- Number: 8,000 a year.
- Job: the round wall of a small gearbox. It keeps grease in and grit out, and centres the two end plates on each other.
- End plates: each has a round spigot, 36.05 mm across and 1.3 mm high, on a 37 mm flange. The spigots face each other on one axis, and the flange shoulders are 19.6 mm apart.
- Clamping: three posts between the plates take the screws' force and set the plates' distance. The sleeve must not hold them apart.
- Inside: gear teeth reach 17.62 mm from the axis, and the fixed posts 17.8 mm.
- Outside: room up to 40 mm diameter.
- It must not turn or rattle, and has no fastener of its own.

The posts already carry the clamping force, so the sleeve can be thin. Drawn 304 tube suits it: it doesn't rust where grit rubs it, and it is bored, faced and parted in one chucking.

The bore is 36.00 mm, 0.05 mm under the spigots. That press stops rattle and rotation and centres both plates. If the plates don't give, it stretches the wall by 0.05/36, about 270 MPa of hoop stress. That is already near the tube's yield, so a tighter fit would add little grip.

The outside is 37 mm, flush with the flanges, which leaves a 0.5 mm wall. Inside, the gear teeth clear it by 0.38 mm.

The length is 19.5 mm, 0.1 mm less than the space between the shoulders. The plates therefore seat on the posts first, and the sleeve still covers nearly all of each spigot.

The model, in CadQuery:

```python
"""Sleeve."""

import cadquery as cq

GEARBOX_D, GEARBOX_L = 37, 24
FRONT_T, BASE_T, SPIGOT_H = 4, 3, 1.3
SLEEVE_WALL = 0.5
SLEEVE_END_PLAY = 0.1
SLEEVE_BORE_D = GEARBOX_D - 2 * SLEEVE_WALL
SLEEVE_L = GEARBOX_L - FRONT_T - BASE_T + 2 * SPIGOT_H - SLEEVE_END_PLAY

sleeve = (
    cq.Workplane("XY")
    .circle(GEARBOX_D / 2)
    .circle(SLEEVE_BORE_D / 2)
    .extrude(SLEEVE_L)
)

result = sleeve
```
